Design the upper housing for the controller of a 70 g toy quadcopter. It hangs under the frame and is the foot the craft lands on. Datum: box centre at floor level, front toward +y.

- Two plates with sockets for 4.8 x 2.8 mm studs lie fore and aft on it at z = 12. Use their sockets at (±12, ±16).
- Circuit board, 29 x 35.2 x 1 mm, underside at z = 5, with screw holes at (±12, ±4). Screws of 1.7 mm come from below and reach z = 11.
- Motor sockets, 4.25 mm wide, z = 1.5 to 5, face out of both sides at y = 12 and -13.5.
- Two 3 mm lamps look forward at x = ±11.5, z = 4.75.
- The front has a round 3 mm opening, the eye, at x = 0, z = 8.
- Two 1.4 mm supply leads lie on the board and leave at the rear. A tug must not reach their solder joints.
- A separate lid closes the box from below and can fill gaps in the walls.
- A hard landing puts 206 N on the box.
- Yearly need: 50,000.

Sockets, lamps, eye and leads all need holes in the side walls, which would normally mean slides in the mould. Here every opening runs down to the rim, so the core forms it and the lid closes what is left. That suits injection-moulded ABS with 1 mm walls.

The box measures 31.8 x 39.8 x 12 mm, which is 4 x 5 studs on the 8 mm grid. The openings leave about 78 mm² of wall at the rim, so a hard landing gives 206/78 = 2.6 MPa.

Four bosses reach down to z = 6 and seat the board's top. Their 1.35 mm pilot holes give the screws 5 mm, and a rib ties each boss to the side wall. The holes come out on top, under the two plates.

A cross rib near the rear stops 1.1 mm above the board. It nips the 1.4 mm leads by 0.3 mm and takes a tug. The four studs are hollow, with walls of about 0.9 mm, to avoid sink marks.

The model, in CadQuery:

```python
"""Box shell."""

import math
import cadquery as cq

PITCH = 8
PLAY = 0.2                      # a plate is this much shorter than its cells
PLATE_H = 4
STUD_D, STUD_H, STUD_EDGE = 4.8, 2.8, 0.3
STUD_LAND, STUD_RELIEF = 1, 0.1         # a stud grips with its foot, at the socket's mouth, where the walls give most
DIMPLE_D = 2.2
DRAFT, SHUT_OFF = 0.6, 3        # on walls, and where one half of a mould closes on the other
RING_ROWS = 5
CORNER_Y = (RING_ROWS - 1) * PITCH / 2
CORNERS = [(-1, 1), (1, 1), (1, -1), (-1, -1)]      # front left, front right, rear right, rear left
BOX_W, BOX_L, BOX_H, WALL = 4 * PITCH - PLAY, 5 * PITCH - PLAY, 3 * PLATE_H, 1
BOX_STUD_X, BOX_STUD_BORE = 1.5 * PITCH, 3
LAMP_X, LAMP_Z, LAMP_HOLE = 11.5, 4.75, 3.3
COLLAR_D = 5.4
COLLAR_L = 1.8
EYE_Z, EYE_D, EYE_TONGUE_W = 8, 3, 6.6
SLOT_W, SLOT_Z, SLOT_H = 10.6, 5.9, 1.7
SCREWS = [(sx * BOX_STUD_X, sy * PITCH / 2) for sx, sy in CORNERS]
PILOT_D, BOSS_D, RIB_T = 1.35, 3.4, 0.9
RELIEF_Y, RELIEF_W, RELIEF_NIP = -16.4, 7, 0.3                          # the rib that grips the supply leads
BOARD_T = 1
BOARD_Z = 5
JACK_W = 4.25
JACK_Y = {1: 12, -1: -13.5}
NOTCH_W, NOTCH_H = JACK_W + 0.9, BOARD_Z + 0.25
SUPPLY_WIRE = 1.4


def drafted(length, width, height, z=0, angle=DRAFT):
    """A block that stands at z and narrows upward."""
    return cq.Workplane("XY", origin=(0, 0, z)).rect(length, width).extrude(height, taper=angle)


def stud():
    """One stud on z = 0."""
    return (
        cq.Workplane("XZ")
        .polyline([(0, 0), (STUD_D / 2, 0), (STUD_D / 2, STUD_LAND), (STUD_D / 2 - STUD_RELIEF, STUD_H), (0, STUD_H)])
        .close()
        .revolve(360, (0, 0, 0), (0, 1, 0))
        .faces(">Z").edges().chamfer(STUD_EDGE)
    )


def front_opening(gap=0):
    """The part of the front wall that belongs to the lid, less a gap all round."""
    return (
        cq.Sketch()
        .push([(0, (LAMP_Z - gap) / 2)])
        .trapezoid(BOX_W - 2 * (WALL + gap), LAMP_Z - gap, 90 - SHUT_OFF)
        .push([(0, (EYE_Z - gap) / 2)])
        .trapezoid(EYE_TONGUE_W - 2 * gap, EYE_Z - gap, 90 - SHUT_OFF)
        .reset()
    )


FRONT = cq.Plane.named("XZ", (0, BOX_L / 2, 0))     # looks into the box
REAR = cq.Plane.named("XZ", (0, -BOX_L / 2, 0))     # looks out of it


def lamp_collars():
    """The collars round the two lamps, of which shell and lid each keep a half."""
    return (
        cq.Workplane(FRONT)
        .workplane(offset=WALL / 2)
        .pushPoints([(-LAMP_X, LAMP_Z), (LAMP_X, LAMP_Z)])
        .circle(COLLAR_D / 2)
        .extrude(-COLLAR_L - WALL / 2)
    )


def shell_room():
    room = drafted(BOX_W - 2 * WALL, BOX_L - 2 * WALL, BOX_H - WALL)
    return room.faces(">Z").edges().fillet(WALL / 2)


def shell_notches():
    """Openings in the shell's walls, all open to the rim: lamps and eye, supply leads, motor sockets."""
    front = (
        front_opening()
        .push([(-LAMP_X, LAMP_Z), (LAMP_X, LAMP_Z)]).circle(LAMP_HOLE / 2)
        .push([(0, EYE_Z)]).circle(EYE_D / 2)
        .reset()
        .clean()
    )
    slot = (
        cq.Sketch()
        .push([(0, (SLOT_Z + SLOT_H) / 2)])
        .trapezoid(SLOT_W, SLOT_Z + SLOT_H, 90 - SHUT_OFF)
        .reset()
    )
    sockets = (
        cq.Sketch()
        .push([(y, NOTCH_H / 2) for y in JACK_Y.values()])
        .trapezoid(NOTCH_W, NOTCH_H, 90 - SHUT_OFF)
        .reset()
    )
    notches = cq.Workplane(FRONT).workplane(offset=-2 * WALL).placeSketch(front).extrude(4 * WALL)
    notches = notches.union(
        cq.Workplane(REAR).workplane(offset=-2 * WALL).placeSketch(slot).extrude(4 * WALL)
    )
    return notches.union(
        cq.Workplane("YZ", origin=(-BOX_W / 2 - 2 * WALL, 0, 0)).placeSketch(sockets).extrude(BOX_W + 4 * WALL)
    )


ceiling, seat = BOX_H - WALL, BOARD_Z + BOARD_T
shell = (
    drafted(BOX_W, BOX_L, BOX_H)
    .cut(shell_room())
    .union(lamp_collars())
    .cut(shell_notches())
)

# hollow studs, and the dimple in the middle
hollow_stud = stud().cut(cq.Solid.makeCone(BOX_STUD_BORE / 2 - 0.1, BOX_STUD_BORE / 2, STUD_H)).val()
for sx, sy in CORNERS:
    shell = shell.union(
        cq.Workplane(obj=hollow_stud.moved(cq.Location((sx * BOX_STUD_X, sy * CORNER_Y, BOX_H))))
    )
shell = shell.cut(
    cq.Workplane(obj=cq.Solid.makeCone(DIMPLE_D / 2, DIMPLE_D / 2 + 0.1, 0.1, cq.Vector(0, 0, BOX_H - 0.1)))
)

# bosses for the board, each tied to the wall
for x, y in SCREWS:
    boss = cq.Solid.makeCone(BOSS_D / 2, BOSS_D / 2 + 0.1, ceiling - seat, cq.Vector(x, y, seat))
    shell = shell.union(cq.Workplane(obj=boss))
shell = shell.union(
    cq.Workplane("XY", origin=(0, 0, ceiling - 3))
    .pushPoints([(math.copysign(BOX_W / 2 - 2 * WALL, x), y) for x, y in SCREWS])
    .rect(3 * WALL, RIB_T)
    .extrude(3)
)
shell = shell.cut(
    cq.Workplane("XY", origin=(0, 0, seat - 1))
    .pushPoints(SCREWS)
    .circle(PILOT_D / 2)
    .extrude(BOX_H - seat + 2)
)

# strain relief: this rib presses the supply leads on the board
shell = shell.union(
    cq.Workplane(cq.Plane((0, RELIEF_Y, ceiling), (1, 0, 0), (0, 0, -1)))
    .rect(RELIEF_W, RIB_T + 0.1)
    .extrude(ceiling - (seat + SUPPLY_WIRE - RELIEF_NIP), taper=DRAFT)
)

result = shell
```
